A waste drawer is pulled and pushed by a rail fixed to the head of an upright steel post, 513 mm above the drawer's sheet-steel floor. The post is only 5 mm thick front to back and would bend, so it needs a stay behind it, down to that floor. The post's flat rear face reaches 533 mm above the floor, which runs on for 626 mm behind it. A bin and a bottle stand on either side, with 6 mm between them, and the bin is lifted straight up. Allow for 60 N at the rail in both directions. The drawer is used daily indoors, and 150 are built a year.

A diagonal turns the hand's force into push and pull along one strip, where the 5 mm post alone would bend. I cut it from 4 mm mild steel, which leaves 1 mm on each side in the 6 mm gap, weld it to post and floor on the bottle's side only, and powder coat it with the drawer. At the floor, a 3 mm bead on the bin's side would stand 2 mm into the bin's place.

It meets the post over 40 mm just below its top, level with the pull, and the floor over 30 mm, ending 325 mm back. Its centre line is about 587 mm long and reaches 307 mm back, so 60 N at the rail becomes 60 x 587 / 307 = 115 N in the strip.

Shutting the drawer compresses it, and that sets the thickness. Taken as hinged at both ends, a strip 26 x 4 mm buckles at π² x 205,000 x 139 / 587² = 816 N, seven times the load. At 2 mm it would buckle at 102 N, below the load.

The part in build123d (millimetres):

```python
"""Drawer brace. Leads the pull on the rail from the post's head down into the drawer's floor.

Drawn where it stands in the whole machine: the floor's top is at z = 137, the post's rear face at y = -328, and the drawer opens toward -y.
"""

from build123d import *

SKIN = 2
TRAY_Y = (-335, 300)
TRAY_Z = 135
BIN_X = -130
BIN_WIDE = 132
DRAWER_POST, BRACE = (40, 5, 520), 4
DRAWER_POST_AT = (BIN_X + BIN_WIDE / 2 + 1, TRAY_Y[0] + SKIN, TRAY_Z + 15)


def outline(corners):
    """A face through corners (x, y) or (x, y, radius)."""
    face = Face(Wire.make_polygon([c[:2] for c in corners]))
    for x, y, radius in (c for c in corners if c[2:] and c[2]):
        face = face.fillet_2d(radius, [face.vertices().sort_by_distance((x, y, 0))[0]])
    return face


def prism(plane, corners, start, end, mode=Mode.ADD):
    """Sketches the outline on the plane and extrudes it from start to end along the normal."""
    with BuildSketch(plane.offset(start)) as sketch:
        add(outline(corners))
    extrude(sketch.sketch, end - start, dir=plane.z_dir, mode=mode)


x, y, z = DRAWER_POST_AT
back, head, foot = y + DRAWER_POST[1], z + DRAWER_POST[2] - 10, TRAY_Z + SKIN
with BuildPart() as brace:
    prism(Plane.YZ, [(back, head), (back, head - 40), (back + 295, foot), (back + 325, foot), (back + 325, foot + 6), (back + 6, head)], x, x + BRACE)

result = brace.part
```
